This is the shin housing of a prosthetic knee, and its visible skin. Datum: the tube's axis at the lower end; x rearward, y to the outer side of the leg, z up.

- Knee axis at x 0, z 267: two bearings, 20 mm outside and 16 long, outer ends at y ±31.4. A 28 mm wide head turns between them through 125°, with a washer 26 mm across and 1 thick on each side; 26 mm caps turn outside the bearings.
- At full bend the head's two heels, 15.7 mm wide together, land flat at x -11.5, 26 mm below the axis, with 16.7 kN. Each bearing then takes 7.8 kN. Four 9 x 12 x 4 mm cushions meet the head first, at both ends of travel.
- Damper, 34 mm wide at its pivot, x 8, z 80: two M10 x 1 pins whose 12 mm heads seat at y ±25; 6.1 kN downward. Higher up it is 35 mm wide, and its fill plug reaches y 21.3.
- Tube clamp, 39 mm diameter, 49 long, bonded in from below and locked by an M4 screw from behind at z 45.5. Its lug reaches x 27 below z 15; the M5 screw there, at x 22.7, z 8, is turned from the outer side.
- Electronics box, 175 x 38 x 13 mm, behind the front wall: two M2.5 screws, at z 64 and 232.
- Rear cover, over an opening from z 31 to 101: two M3 screws, on lands at x 30, z 36.5 and x 44.5, z 96.
- Hall sensor, 2.5 x 4 x 4 mm, glued in at x -13.8, y 12, z 258.4; it reads a magnet in the head.
- Under 80 mm wide. Rain, -10 to +60 °C. 5,000 a year.

The stop load decides the material: 16.7 kN on 15.7 x 6.6 mm is about 161 MPa, too much for a moulded plastic. The hollow is wider than its ends and has a bridge across it, so neither a cutter nor a die core gets in and out. Investment casting in A356 round a ceramic core makes it in one piece. It needs the T6 heat treatment: A356 then yields at 165 MPa or more, just above the stop's 161, but as cast at only about 85.

The skin is 2 mm thick. Metal is added where force runs. The stop face is a milled land on the bridge's lower flange, 8 mm thick, so the heels push along the flange instead of bending it. Solid cheeks join the bridge to the bearings. Ribs 8 mm thick lead from the pivot bosses into the walls; the bosses clear the damper by 0.6 mm a side.

Both bearing bores are cut in line from one side, so that they share a centre. The bearing seats are 19.97 mm, for a press fit. A slot in the lower flange drains the kneecap.

The model, in build123d:

```python
"""Knee frame."""

import math
from functools import cache
from itertools import pairwise
from build123d import *

def polar(radius, degrees):
    return radius * math.cos(math.radians(degrees)), radius * math.sin(math.radians(degrees))


def leg_of(hypotenuse, side):
    return math.sqrt(hypotenuse**2 - side**2)


SIDES = (-1, 1)
ON_BASE = (Align.CENTER, Align.CENTER, Align.MIN)
TAP_DRILL = {2: 1.6, 2.5: 2.05, 3: 2.5, 4: 3.3, 5: 4.2, 6: 5, 8: 6.8}
DRILL_POINT = 0.3  # length of a 118 degree point, in diameters
KNEE_X = 0
KNEE_RISE = 267
TUBE_INSERTED = 42
BOND_GAP = 0.05
CLAMP_D = 39
CLAMP_LENGTH = TUBE_INSERTED + 7
LOCK_SCREW_Z = (TUBE_INSERTED + CLAMP_LENGTH) / 2  # a screw through the frame keys the bonded clamp against twist and pull
CLAMP_SCREW_AT = (22.7, 8)
HEAD_HALF = 14
HUB_R = 11.5
NOSE_R = 30
NOSE_UNDER = -2
NEEDLE_SEAT = 19.97
WASHER_D = 26
WASHER_THICK = 1
CAP_D = 26
SHIN_ROWS = [(0, -22, 31, 22, 2.1), (29, -23, 32, 23.5, 2.2), (66, -25, 39, 26, 2.4), (112, -28.5, 51, 29.5, 2.5), (150, -32, 54, 32, 2.5),
             (190, -35, 52, 33, 2.5), (226, -36, 45, 33, 2.6), (245, -36.5, 40, 33, 2.5), (262, -36.5, 37, 33.5, 2.4), (272, -35.5, 36, 33.5, 2.3),
             (280, -33, 35, 32, 2.3), (286, -29, 32, 28.5, 2.3), (289.5, -25, 28, 23.5, 2.3), (291, -19, 22, 17, 2.3), (291.6, -11, 14, 10, 2.3)]
FRAME_WALL = 2
CROWN_Z = 276
KNEECAP_AT, KNEECAP_SIZE, KNEECAP_SWELL, KNEECAP_BLEND = (-42, 280), (33, 54), 3.8, 0.4
KNEECAP_LIP, NOSE_GAP = -22, 0.8  # x of its blunt edge over the head's nose
CHEEK_Y, BOSS_R, BOSS_Y, THRUST_Y, CAP_SEAT_Y = 21, 14, 15.6, HEAD_HALF + WASHER_THICK + 0.1, 31.4
REAR_EDGE = [(-14, 292), (-1, 290.5), (11, 285.5), (17, 273), (15, 260), (10.5, 243), (10.5, 218), (20.5, 196), (35, 170), (44, 151), (60, 133)]
BUMPER, BUMPER_THICK, OVERTRAVEL = (9, 12), 4, 2
TOP_BUMPER_X, TOP_BUMPER_Y, TOP_POCKET, BACK_BUMPER_Y, BACK_BUMPER_Z = -19.6, 7.6, 1, 10, -16.1
BRIDGE_TOP, STOP_FACE = NOSE_UNDER - BUMPER_THICK + TOP_POCKET, -HUB_R
BACK_SEAT = STOP_FACE - BUMPER_THICK - (BACK_BUMPER_Z + BUMPER[0] / 2) * math.tan(math.radians(OVERTRAVEL))
BRIDGE_BOTTOM, BRIDGE_WEB, SENSOR_REBATE_Z = -30.5, (-19, STOP_FACE - 1), -14  # the Hall sensor and its lead lie in a rebate of the back
TOP_FLANGE, LOW_FLANGE, STOP_LAND, STOP_Z = (-26, 2.5), 8, (36, 6.6), -26  # front and thickness there; thickness; length and height
DRAIN_X, DRAIN = -25, (12, 5)  # the kneecap drains through a slot in the lower flange
CHEEK_FRONT = -8
CHEEK = [(CHEEK_FRONT, 30), (CHEEK_FRONT, 14), (-15, 9), (-28, -4), (-28, -19), (-40, -19), (-40, -95), (-21, -95), (-12.5, -56), (-11.5, -44),
         (0.5, -44, -6.2), (4, -62), (12, -85), (24, -102), (50, -102), (50, 30)]
CHEEK_TAPER = [(CHEEK_Y, 32), (CHEEK_Y, -52), (27, -102), (40, -102), (40, 32)]  # y, z
CHEEK_BOSS = [(CHEEK_FRONT, 30), (CHEEK_FRONT, leg_of(BOSS_R, CHEEK_FRONT)), (0, -BOSS_R, BOSS_R), (*polar(BOSS_R, -45), BOSS_R), (30, 0), (30, 30)]
BEAD, BEAD_WALL, BEAD_Y = [(5, -62), (10, -85), (28, -114), (40, -132), (50, -132), (50, -62)], 4.5, 21.8  # the fill plug passes between the beads
PIVOT_X, PIVOT_RISE, PIVOT_BOSS, PIVOT_THREAD, PIVOT_SEAT = 8, 80, (19, 17.6, 25), 10, 12  # boss: diameter, inner face and floor of the seat
CLAMP_SEAT, SEAT_BORE = (19, CLAMP_LENGTH + 3), 33  # the tube clamp is bonded in from 19 up to its end; the last 3 mm are a shoulder over it
PIVOT_RIB, PIVOT_RIB_THICK = [(20, CLAMP_SEAT[1] - 1), (18, 68), (18, 95), (30, 135), (36, 135), (36, CLAMP_SEAT[1] - 1)], 8
KEY_HOLE = 10  # reaches the clamp screw from the outer side
HATCH, HATCH_X = [(-12, 31), (12, 31), (18, 101), (-18, 101)], 23
COVER_SCREWS = [(30, 36.5), (44.5, 96)]
CARRIER_AT, CARRIER_LEAN = (-24.6, 0, 140), 4.5
CARRIER_SCREWS = [(-76, 0, 0), (92, 0, 3)]
TAB_WIDTH = 7
UPRIGHT = Plane((0, 0, 0), x_dir=(0, 0, 1), z_dir=(1, 0, 0))
KNEE_IN_FRAME = Pos(KNEE_X, 0, KNEE_RISE)
CARRIER_IN_FRAME = Pos(CARRIER_AT) * Rot(0, -CARRIER_LEAN, 0) * UPRIGHT.location
REARWARD = Rot(0, 90, 0)
OUTWARD = {side: Rot(-90 * side, 0, 0) for side in SIDES}
BUMPER_SEATS = [*(Pos(TOP_BUMPER_X, side * TOP_BUMPER_Y, BRIDGE_TOP - TOP_POCKET) for side in SIDES),
                *(Pos(BACK_SEAT, side * BACK_BUMPER_Y, BACK_BUMPER_Z) * REARWARD for side in SIDES)]


def eased(rows, count):
    """Rows at even steps, on curves through the given rows that never overshoot them."""
    steps = [math.hypot(b[0] - a[0], max(abs(v - u) for u, v in zip(a[1:5], b[1:5]))) for a, b in pairwise(rows)]
    rates = [[(v - u) / h for u, v in zip(a, b)] for (a, b), h in zip(pairwise(rows), steps)]
    slopes = [rates[0], *([2 * p * q / (p + q) if p * q > 0 else 0 for p, q in zip(a, b)] for a, b in pairwise(rates)), rates[-1]]
    out = []
    for i in range(count):
        s, k = i * sum(steps) / (count - 1), 0
        while k < len(steps) - 1 and s > steps[k]:
            s, k = s - steps[k], k + 1
        t, h = s / steps[k], steps[k]
        out.append([(1 + 2 * t) * (1 - t) ** 2 * a + t * (1 - t) ** 2 * h * p + t * t * (3 - 2 * t) * b + t * t * (t - 1) * h * q
                    for a, b, p, q in zip(rows[k], rows[k + 1], slopes[k], slopes[k + 1])])
    return out


def oval_points(x, y0, y1, z0, z1, n, n_below=None, mid=None, lean=0, count=24):
    """Points on a closed outline across X, widest at mid; n is 2 for an ellipse and more for a fuller shape."""
    mid = (z0 + z1) / 2 if mid is None else mid
    points = []
    for k in range(count):
        c, s = polar(1, 360 * k / count - 90)
        power = n if s > 0 else n_below or n
        r = (abs(c) ** power + abs(s) ** power) ** (-1 / power)
        y = (y0 + y1) / 2 + (y1 - y0) / 2 * r * c + lean * max(r * s, 0) ** 2
        points.append(Vector(x, y, mid + (z1 - mid if s > 0 else mid - z0) * r * s))
    return points


def loop(points):
    return Wire([Edge.make_spline(points, periodic=True, parameters=list(range(len(points) + 1)))])


def swollen(point):
    """A point of the frame's skin, moved out by the kneecap."""
    off = math.hypot((point.X - KNEECAP_AT[0]) / KNEECAP_SIZE[0], (point.Z - KNEECAP_AT[1]) / KNEECAP_SIZE[1])
    rise = min(max((1 - off) / KNEECAP_BLEND, 0), 1)
    return point + Vector(point.X, point.Y).normalized() * KNEECAP_SWELL * rise**2 * (3 - 2 * rise)


@cache
def shin_body(inset=0.0, past=0.0):
    """The skin of the knee frame with its kneecap, or a body that lies inside it and runs past its lower end."""
    crown = lambda z: max(z - CROWN_Z, 0) / (SHIN_ROWS[-1][0] - CROWN_Z)
    rows = [[z - inset * crown(z), inset - half, half - inset, front + inset, rear - inset, n] for z, front, rear, half, n in SHIN_ROWS]
    rows[0][0] -= past
    return Solid.make_loft([loop([swollen(UPRIGHT.from_local_coords(point)) for point in oval_points(*row, count=32)]) for row in eased(rows, 72)])


def outline(points, plane=Plane.XZ):
    """A face through the points; a third number is the radius of an arc to that point, anticlockwise if positive."""
    edges = []
    for a, b in pairwise([*points, points[0][:2]]):
        start, end = Vector(*a[:2]), Vector(*b[:2])
        if len(b) == 3:
            chord = end - start
            bulge = math.copysign(abs(b[2]) - leg_of(b[2], chord.length / 2), b[2])
            edges.append(Edge.make_three_point_arc(start, (start + end) / 2 + chord.normalized().cross(Vector(0, 0, 1)) * bulge, end))
        else:
            edges.append(Edge.make_line(start, end))
    return plane * Face(Wire(edges))


def drilled(d, depth, flat=False):
    """What a drill takes out, from the origin down; depth is that of the full diameter."""
    return Solid.revolve(outline([(0, 0), (d / 2, 0), (d / 2, -depth), (0, -depth - (0 if flat else DRILL_POINT * d))]), 360, Axis.Z)


def tapped(d, thread, depth, flat=False, pitch=None):
    """A blind tapped hole, from the origin down."""
    return drilled(d - pitch if pitch else TAP_DRILL[d], depth, flat) + drilled(d, thread, True)


def cut(tool, *places):
    """Takes the tool out of the piece being built, at each place."""
    add([place * tool for place in places], mode=Mode.SUBTRACT)


def slab(x, y, z):
    """A box between two values on each axis."""
    x, y, z = sorted(x), sorted(y), sorted(z)
    return Solid.make_box(x[1] - x[0], y[1] - y[0], z[1] - z[0], Plane((x[0], y[0], z[0])))


def rounded(corners, radius, grow=0.0):
    with BuildSketch(mode=Mode.PRIVATE) as shape:
        Polygon(*corners, align=None)
        fillet(shape.vertices(), radius)
        if grow:
            offset(amount=grow)
    return shape.face()


def open_back():
    """A prism across the leg, behind the frame's rear edge."""
    with BuildSketch(mode=Mode.PRIVATE) as zone:
        with BuildLine():
            Spline(*REAR_EDGE)
            Polyline(REAR_EDGE[-1], (REAR_EDGE[-1][0], KNEE_RISE + 40), (REAR_EDGE[0][0], KNEE_RISE + 40), REAR_EDGE[0])
        make_face()
    return Solid.extrude(Plane.XZ.offset(-50) * zone.face(), (0, -100, 0))


def hatch_zone(grow=0.0):
    return Solid.extrude(Plane.YZ.offset(HATCH_X - grow) * rounded(HATCH, 7, grow), (40, 0, 0))


def frame_envelope():
    """The outside of the knee frame as if it were solid."""
    with BuildPart() as envelope:
        add(shin_body())
        add(open_back(), mode=Mode.SUBTRACT)
    return envelope.part


def frame_cheek(side, stock):
    """One cheek with its bearing boss, about the knee axis and before the skin trims it; stock is left on the thrust face."""
    with BuildPart(mode=Mode.PRIVATE) as cheek:
        extrude(outline(CHEEK), 50, both=True)
        extrude(outline([(side * y, z) for y, z in CHEEK_TAPER], Plane.YZ), 60, both=True, mode=Mode.INTERSECT)
        extrude(Pos(0, side * BOSS_Y) * outline(CHEEK_BOSS), CHEEK_Y - BOSS_Y, (0, side, 0))
        add(OUTWARD[side] * Pos(0, 0, THRUST_Y - stock) * Solid.make_cylinder(WASHER_D / 2, 5))
    return cheek.part


def frame_room(stock=0.0):
    """The hollow of the knee frame with its hatch; what is taken out of it here stands in the frame as a boss or rib."""
    hatch, pocket = hatch_zone(), make_bumper(0.3)
    (web, back), (lip, lip_thick), over = BRIDGE_WEB, TOP_FLANGE, BRIDGE_BOTTOM + LOW_FLANGE
    bridge = [(lip, BRIDGE_TOP), (lip, BRIDGE_TOP - lip_thick), (web, BRIDGE_TOP - 8), (web, over + 2), (web - 2, over, -2), (-45, over),
              (-45, BRIDGE_BOTTOM), (back, BRIDGE_BOTTOM), (back, SENSOR_REBATE_Z), (BACK_SEAT, SENSOR_REBATE_Z), (BACK_SEAT, BRIDGE_TOP)]
    sweep_r = NOSE_R + NOSE_GAP
    head_way = [(sweep_r, 0), (sweep_r, sweep_r), (KNEECAP_LIP, sweep_r), (KNEECAP_LIP, leg_of(sweep_r, KNEECAP_LIP)), (-sweep_r, 0, sweep_r)]
    cheeks = [KNEE_IN_FRAME * frame_cheek(side, stock) for side in SIDES]
    bead = Solid.extrude(KNEE_IN_FRAME * outline(BEAD, Plane.XZ.offset(-50)), (0, -100, 0)) - shin_body(BEAD_WALL)
    bead -= slab((0, 60), (-BEAD_Y, BEAD_Y), (0, KNEE_RISE))
    with BuildPart() as room:
        add(shin_body(FRAME_WALL, 1))
        # behind the clamp's seat, water drains out past the tube
        add(slab((-40, HATCH_X), (-40, 40), CLAMP_SEAT), mode=Mode.SUBTRACT)
        Cylinder(CLAMP_D / 2 + BOND_GAP - stock, CLAMP_LENGTH - stock, align=ON_BASE)
        Cylinder(SEAT_BORE / 2, CLAMP_LENGTH + 10, align=ON_BASE)
        add(hatch)
        (low_x, low_z), (high_x, high_z) = COVER_SCREWS
        cut(drilled(7.5, low_x - HATCH_X + 1, flat=True), Pos(low_x, 0, low_z) * REARWARD)
        top = HATCH[2][1]
        lug = [(high_x - 4.5, high_z - 4), (high_x, high_z - 4), (high_x, top), (high_x + 3.5, top), (high_x + 3.5, top + 5), (high_x - 4.5, top + 1)]
        extrude(outline(lug), 3.2, both=True, mode=Mode.SUBTRACT)
        extrude(KNEE_IN_FRAME * outline(head_way), BOSS_Y, both=True)
        extrude(KNEE_IN_FRAME * outline(bridge), CHEEK_Y + 1, both=True, mode=Mode.SUBTRACT)
        with BuildSketch(Plane.XY.offset(KNEE_RISE + BRIDGE_BOTTOM)), Locations((KNEE_X + DRAIN_X, 0)):
            SlotOverall(*DRAIN, rotation=90)
        extrude(amount=LOW_FLANGE)
        with BuildSketch(Plane.YZ.offset(KNEE_X + STOP_FACE + stock)), Locations((0, KNEE_RISE + STOP_Z)):
            SlotOverall(*STOP_LAND)
        extrude(amount=-3, mode=Mode.SUBTRACT)
        add(bead, mode=Mode.SUBTRACT)
        add(cheeks, mode=Mode.SUBTRACT)
        add([KNEE_IN_FRAME * seat * pocket for seat in BUMPER_SEATS])
        for side in SIDES:
            cut(Solid.make_cylinder(PIVOT_BOSS[0] / 2, 10), Pos(PIVOT_X, side * PIVOT_BOSS[1], PIVOT_RISE) * OUTWARD[side])
            extrude(outline([(side * y, z) for y, z in PIVOT_RIB], Plane.YZ.offset(PIVOT_X)), PIVOT_RIB_THICK / 2, both=True, mode=Mode.SUBTRACT)
        low_boss, high_boss = (CARRIER_IN_FRAME * Pos(at) for at in CARRIER_SCREWS)
        cut(drilled(TAB_WIDTH, 10, flat=True), low_boss)
        cut(slab((-3, TAB_WIDTH), (-TAB_WIDTH / 2, TAB_WIDTH / 2), (-10, 0)), high_boss)
    return room.part


def make_bumper(grow=0.0):
    with BuildPart() as bumper:
        with BuildSketch():
            RectangleRounded(BUMPER[0] + 2 * grow, BUMPER[1] + 2 * grow, 2 + grow)
        extrude(amount=BUMPER_THICK)
    return bumper.part


envelope, room = frame_envelope(), frame_room()
with BuildPart() as frame:
    add(envelope)
    add(room, mode=Mode.SUBTRACT)
    for side in SIDES:
        cut(Solid.make_cylinder(NEEDLE_SEAT / 2, 40), KNEE_IN_FRAME * OUTWARD[side])
        cut(Solid.make_cylinder(CAP_D / 2 + 0.3, 10), KNEE_IN_FRAME * OUTWARD[side] * Pos(0, 0, CAP_SEAT_Y))
        cut(Solid.make_cylinder(PIVOT_THREAD / 2, 40), Pos(PIVOT_X, 0, PIVOT_RISE) * OUTWARD[side])
        cut(Solid.make_cylinder(PIVOT_SEAT / 2, 10), Pos(PIVOT_X, side * PIVOT_BOSS[2], PIVOT_RISE) * OUTWARD[side])
    cut(Solid.make_cylinder(KEY_HOLE / 2, 30), Pos(CLAMP_SCREW_AT[0], 0, CLAMP_SCREW_AT[1]) * OUTWARD[1])
    cut(tapped(2.5, 4.3, 5), *(CARRIER_IN_FRAME * Pos(at) for at in CARRIER_SCREWS))
    cut(tapped(3, 6, 7.5), *(Pos(x, 0, z) * REARWARD for x, z in COVER_SCREWS))
    cut(drilled(4.1, 5), Pos(HATCH_X, 0, LOCK_SCREW_Z) * REARWARD)

result = frame.part
```
